A bracket on the body of an air slide holds the bolt that limits the outward stroke. Sizes in mm from the body's front face, centre line and mounting base.
- Seat: recess in the body's side, floor 26.5 out, 1 deep, 1.45 to 11.05 back. The side ends 20.5 up.
- Threads there: M4, blind, 5.9 of full thread, 6.25 back, 5.5 and 17 up.
- Bolt: M8 × 1, parallel to the travel, 35.5 out and 27 up, screwed through the bracket. A 4 mm lock nut, 12 across flats, sits in front.
- The moving table passes above the body, its side 27.5 out, from 21.5 up, its lower corner rounded 0.4. It must never touch.
- Room: 50 out, 42 up, nothing below the base.
- Load: 511 N along the bolt, toward the front.
- Yearly quantity: 3,000.

The bolt lies above the body and outside the table, so the bracket is an upright bar: a foot in the recess and an arm that steps back past the table. The arm stands 0.5 mm off the table's side. A 4.5 mm radius at the step narrows this to 0.3 mm at the table's lower corner.

It is 9.5 mm thick, which fills the recess with 0.1 mm of play and gives the bolt nine turns of thread. The recess flanks help the screws against turning.

The weakest section is at the upper screw, 10 mm below the bolt: 5,110 N mm on 187 mm³ is 27 MPa. The bolt also pulls 9 mm outside the seat, which asks 4,600/4.45/2 = 517 N of each M4 screw, against about 2,500 N of clamping.

Milled from 6061-T6 flat bar and anodised; the screw heads are sunk 6 mm.

CAD program (build123d, mm):

```python
"""Front bracket.

x runs from the centre line, outward negative, and y up from the mounting base.
z runs back from the bracket's own front face, which lies 1.5 behind the body's.
"""

import math
from build123d import *

HALF_WIDTH = 27.5  # centre line to the side of body and table
EDGE = 0.3  # broken edges and hole mouths
PITCH = {2: 0.4, 3: 0.5, 4: 0.7, 5: 0.8, 8: 1}  # ISO metric; M8 is fine
CLEAR = {2: 2.2, 3: 3.4, 4: 4.5}
COUNTERBORE = {3: 6.2, 4: 7.5}
POINT = 140  # drills
TAP_LEAD, CHIP_ROOM = 2.2, 1.6  # pitches from a blind thread's last full turn to the tap's tip, and on to the end of the drilled hole
REBATE_Y = 20.5
RECESS = 1
SEATED_X = -HALF_WIDTH + RECESS
FRONT_X = -43
FRONT_Y = (0.5, 35.5)
FRONT_T = 9.5
FRONT_CLEAR = 0.5  # to the table's side
FRONT_SCREW_Y, FRONT_SUNK = (5.5, 17), 6
FRONT_BOLT = (-35.5, 27)
BRACKET_R = 4.5
BOLT_D = 8
X = Vector(1, 0, 0)
Z = Vector(0, 0, 1)
DOWN = (Align.CENTER, Align.CENTER, Align.MAX)


def tap_drill(size):
    return round(size - PITCH[size], 1)


def point_length(d):
    return d / 2 / math.tan(math.radians(POINT / 2))


def tap_depth(size, thread):
    """How far the tap's tip goes in to cut that length of full thread."""
    return round(thread + TAP_LEAD * PITCH[size], 1)


def drill_depth(size, thread):
    return round(tap_depth(size, thread) + CHIP_ROOM * PITCH[size], 1)


def mouths(outward, points):
    """Where holes begin, on a face that looks along outward."""
    return [Plane(point, z_dir=outward) for point in points]


def bored(places, d, depth, chamfer_to=0):
    """Flat-bottomed or through holes in the piece that is being built."""
    with Locations(*places):
        Cylinder(d / 2, depth, align=DOWN, mode=Mode.SUBTRACT)
        if chamfer_to:
            Cone(d / 4, chamfer_to / 2, chamfer_to / 2 - d / 4, align=DOWN, mode=Mode.SUBTRACT)


def drilled(places, d, depth):
    """Blind holes that end in the drill's point."""
    bored(places, d, depth)
    with Locations(*[place.offset(-depth) for place in places]):
        Cone(0, d / 2, point_length(d), align=DOWN, mode=Mode.SUBTRACT)


def tapped(places, size, thread, blind=False):
    """Threads with a chamfered mouth; a blind one is tapped and drilled on past its full thread."""
    if blind:
        drilled(places, tap_drill(size), drill_depth(size, thread))
    bored(places, size, tap_depth(size, thread) if blind else thread, size + 2 * EDGE)


def counterbored(places, size, sunk, through, d=0):
    d = d or COUNTERBORE[size]
    bored(places, CLEAR[size], through)
    bored(places, d, sunk, d + EDGE)


def end_edges(part):
    """The outlines of a prism's two end faces."""
    ends = part.faces().sort_by(Axis.Z)
    return ends[0].outer_wire().edges() + ends[-1].outer_wire().edges()


def front_outline():
    """The foot lies in the body's recess; the arm stands back from the table."""
    arm, step = -HALF_WIDTH - FRONT_CLEAR, RECESS + FRONT_CLEAR
    with BuildSketch() as outline:
        Polygon((FRONT_X, FRONT_Y[0]), (SEATED_X, FRONT_Y[0]), (SEATED_X, REBATE_Y - step / 2), (arm, REBATE_Y + step / 2), (arm, FRONT_Y[1]), (FRONT_X, FRONT_Y[1]), align=None)
        rows = outline.vertices().group_by(Axis.Y)
        fillet(rows[2], BRACKET_R)
        rows = outline.vertices().group_by(Axis.Y)
        chamfer(rows[0] + rows[-1], EDGE)
    return outline.sketch


outline = front_outline()
with BuildPart() as bracket:
    extrude(outline, FRONT_T)
    chamfer(end_edges(bracket), EDGE)
    counterbored(mouths(-X, [(FRONT_X, y, FRONT_T / 2) for y in FRONT_SCREW_Y]), 4, FRONT_SUNK, SEATED_X - FRONT_X)
    for end, outward in ((0, -Z), (FRONT_T, Z)):
        tapped(mouths(outward, [(*FRONT_BOLT, end)]), BOLT_D, FRONT_T)

result = bracket.part
```
